A robot's wiring, a 20 mm bundle, has to pass down the middle of a greased, hollow swivel gear without touching grease or moving teeth. Design the duct, 150 a year. Measured down from the turning head's deck, the head has a 40 mm bore to 12 mm depth, a gear with a 43 mm bore spins from 13 to 104 mm, and a lip seal for a 40 mm shaft sits in the fixed base from 118 to 125 mm. The base's deck ends at 134 mm, and the duct may not stand out below it. The head offers three M4 threads on a 50 mm circle, and a motor's edge stands 31.5 mm from the axis. The duct turns with the head, ±170° at up to 220°/s. A slit rubber bush goes in at the top, with a 0.8 mm bead 10 to 12 mm below its rim. A second one, 8 mm long and without a bead, lines the lower mouth and keeps the wiring off its edge.

The duct is a wall against grease and also the running track of a seal, so it is turned from C45 in one piece and blackened. At 220°/s the 40 mm surface moves at only 77 mm/s, so the track isn't hardened. Where the lip slides on and runs, from 116 mm below the deck down to the end's taper, it is plunge-ground after turning, to Ra 0.2 to 0.8 µm, because the fine spiral that turning leaves would wear the lip and carry grease past it.

The top 12 mm are 40.06 mm across and press into the head's bore, which closes that way to the grease. Below, the pipe is 39.96 mm, so it slides through the bore before the press fit begins. It clears the spinning gear by 1.5 mm all round. The 34 mm bore leaves a 3 mm wall and room for the bundle in its bush.

A 4 mm flange takes the three M4 screws. Its 57 mm diameter just covers their heads and stays 3 mm from the motor. A groove 3 mm wide and 1 mm deep, from 10 to 13 mm below the flange's top, catches the bush's bead. The pipe ends 132 mm below the deck, 2 mm inside the base. With only a 0.3 mm chamfer, this end's face would be 39.36 mm across, wider than the seal's free lip, and could fold or cut it when the head is lowered onto the base. So the last 4 mm taper down to 37 mm. The taper starts 3 mm past the seal and leaves 1.5 mm of wall; it is polished, and blended into the ground track so that no edge meets the lip.

The part in build123d (millimetres):

```python
"""Cable pipe.

z runs down from the head's deck, so the flange lies from -4 to 0. DECK_FROM and HEAD_DECK are heights above the base's underside.
"""

import math
from collections import namedtuple
from build123d import *

REAM_STOCK = 0.25
PLAY = 0.04  # comes off every spigot and journal that slips into a bore
CLEARANCE = {3: 3.4, 4: 4.5, 5: 5.5, 6: 6.6, 8: 9, 10: 11, 12: 13.5, 16: 18}
X, Y, Z = Vector(1, 0, 0), Vector(0, 1, 0), Vector(0, 0, 1)
Bolts = namedtuple("Bolts", "size count circle start")
DECK_FROM = 102
HEAD_DECK = 236
PIPE_D, PIPE_BORE, PIPE_RIM, CENTRE_BEARING_AT = 40, 34, 4, 13
PIPE_BOLTS = Bolts(4, 3, 50, 60)
PIPE_BUSH_LENGTH = 12
PIPE_TAPER, PIPE_TIP_D = 4, 37  # the polished end that opens the seal's lip
Seat = namedtuple("Seat", "plane d depth over core lead points bored", defaults=(0, 0, 0, 0, ((0, 0),), False))
Pad = namedtuple("Pad", "plane length width over corner", defaults=(0,))
Holes = namedtuple("Holes", "plane points d depth tap thread reamed", defaults=(0, 0, False))
Slot = namedtuple("Slot", "plane length width depth over", defaults=(0,))
Turned = namedtuple("Turned", "start outer inner cuts grooves", defaults=((), (), ()))
Groove = namedtuple("Groove", "d floor at width")  # in the round face of diameter d


def facing(origin, way, x_dir=None):
    return Plane(origin, x_dir=x_dir or (Y if abs(way.X) > 0.9 else X), z_dir=way)


def level(z, way=Z):
    return facing((0, 0, z), way)


def polar(r, angle):
    return r * math.cos(math.radians(angle)), r * math.sin(math.radians(angle))


def circle_of(bolts):
    return [polar(bolts.circle / 2, bolts.start + 360 * k / bolts.count) for k in range(bolts.count)]


def corners(length, width, x=0, y=0):
    return [(x + i * length / 2, y + j * width / 2) for i, j in ((-1, -1), (1, -1), (1, 1), (-1, 1))]


def rounded_by(points, radius):
    return [(*point, radius) for point in points]


def cleared(plane, points, size, thick):
    return Holes(plane, points, CLEARANCE[size], thick + 1)


def segments(points):
    """The sides of an outline of (x, y) or (x, y, corner radius): two points for a line, three for an arc."""
    runs = []
    for before, point, after in zip([points[-1], *points], points, [*points[1:], points[0]]):
        at = Vector(*point[:2])
        if len(point) == 2:
            runs.append([at])
            continue
        u, v = (Vector(*before[:2]) - at).normalized(), (Vector(*after[:2]) - at).normalized()
        half = math.acos(u.dot(v)) / 2
        back = point[2] / math.tan(half)
        runs.append([at + u * back, at + (u + v).normalized() * point[2] * (1 / math.sin(half) - 1), at + v * back])
    sides = []
    for run, following in zip(runs, [*runs[1:], runs[0]]):
        if len(run) == 3:
            sides.append(run)
        if (run[-1] - following[0]).length > 1e-6:
            sides.append([run[-1], following[0]])
    return sides


def sketch(points, plane=Plane.XY):
    if sum(a[0] * b[1] - a[1] * b[0] for a, b in zip(points, [*points[1:], points[0]])) < 0:
        points = points[::-1]
    return plane * Face(Wire([Edge.make_line(*side) if len(side) == 2 else Edge.make_three_point_arc(*side) for side in segments(points)]))


def spin(profile, plane=Plane.XY, mode=Mode.ADD):
    """Revolves a half section of (radius, height) about the plane's normal."""
    revolve(sketch(profile, Plane(plane.origin, x_dir=plane.x_dir, z_dir=-plane.y_dir)), Axis(plane.origin, plane.z_dir), mode=mode)


def ring(outside, bore, start, end, plane=Plane.XY, mode=Mode.ADD):
    spin([(bore / 2, start), (outside / 2, start), (outside / 2, end), (bore / 2, end)], plane, mode)


def swept_round(profile):
    return Solid.revolve(sketch(profile, Plane.XZ), 360, Axis.Z)


def cutters(cut):
    """The solids that a machined feature takes away."""
    if isinstance(cut, Pad):
        shape = corners(cut.length, cut.width)
        return [Solid.extrude(sketch(rounded_by(shape, cut.corner) if cut.corner else shape, cut.plane), cut.plane.z_dir * cut.over)]
    if isinstance(cut, Slot):
        return [Solid.extrude(sketch(rounded_by(corners(cut.length, cut.width), cut.width / 2), cut.plane), cut.plane.z_dir * -cut.depth)]
    r = cut.d / 2
    if isinstance(cut, Seat):
        mouth = [(r, -cut.lead), (r + cut.lead, 0), (0, 0)] if cut.lead else [(r, cut.over), (0, cut.over)]
        profile = [(0, -cut.depth), (r, -cut.depth), *mouth]
    else:
        thread = [(r, -cut.thread)] * (cut.thread < cut.depth) + [(cut.tap / 2, -cut.thread), (cut.tap / 2, 0)] if cut.tap else [(r, 0)]
        if cut.reamed and cut.d > 13:  # a large reamer leaves a step above the drill's cone
            thread, r = [(r - REAM_STOCK, 0.5 - cut.depth), (r, 0.5 - cut.depth), (r, 0)], r - REAM_STOCK
        profile = [(0, -cut.depth - 0.6 * r), (r, -cut.depth), *thread, (0, 0)]
    tool = swept_round(profile)
    return [cut.plane.location * Pos(*point) * tool for point in cut.points]


def machine(*cuts):
    if cuts:
        add([solid for cut in cuts for solid in cutters(cut)], mode=Mode.SUBTRACT)


def contour(start, steps, inside=False):
    """One side of a turned piece as (radius, z), with a lead-in chamfer on every edge."""
    side, points = -1 if inside else 1, []
    radii = [-side * math.inf, *(d / 2 for d, _ in steps), -side * math.inf]
    for before, r, after, (_, end) in zip(radii, radii[1:], radii[2:], steps):
        first, last = (min(0.3, side * (r - other)) if r > 3 else 0 for other in (before, after))
        points += [(r - side * first, start), (r, start + (0.3 if first > 0.2 else 1))] if first > 0 else [(r, start)]
        points += [(r, end - (0.3 if last > 0.2 else 1)), (r - side * last, end)] if last > 0 else [(r, end)]
        start = end
    return list(dict.fromkeys((round(r, 4), z) for r, z in points))


def turn(piece):
    inner = piece.inner or [(0, piece.outer[-1][1])]
    outline = contour(piece.start, piece.outer) + contour(piece.start, inner, True)[::-1]
    spin(outline)
    for groove in piece.grooves:
        bore, outside = sorted((groove.floor, 2 * groove.d - groove.floor))
        ring(outside, bore, groove.at - groove.width / 2, groove.at + groove.width / 2, mode=Mode.SUBTRACT)
    machine(*piece.cuts)


PIPE_LENGTH = HEAD_DECK - DECK_FROM - 2
CABLE_PIPE = Turned(-PIPE_RIM, [(57, 0), (PIPE_D + 0.06, CENTRE_BEARING_AT - 1), (PIPE_D - PLAY, PIPE_LENGTH)], [(PIPE_BORE, PIPE_LENGTH)],
                    [cleared(level(-PIPE_RIM, -Z), circle_of(PIPE_BOLTS), 4, PIPE_RIM)], [Groove(PIPE_BORE, PIPE_BORE + 2, PIPE_BUSH_LENGTH - PIPE_RIM - 0.5, 3)])  # the groove takes the bush's bead

TAPER_DEPTH = (PIPE_D - PLAY - PIPE_TIP_D) / 2

with BuildPart() as pipe:
    turn(CABLE_PIPE)  # the seal's track, from 116 to the taper, is then plunge-ground to Ra 0.2 to 0.8
    # the taper's cutter is twice its size, so that it runs out of the pipe's side
    spin([(PIPE_TIP_D / 2, PIPE_LENGTH), (PIPE_TIP_D / 2 + 2 * TAPER_DEPTH, PIPE_LENGTH), (PIPE_TIP_D / 2 + 2 * TAPER_DEPTH, PIPE_LENGTH - 2 * PIPE_TAPER)], mode=Mode.SUBTRACT)

result = pipe.part
```
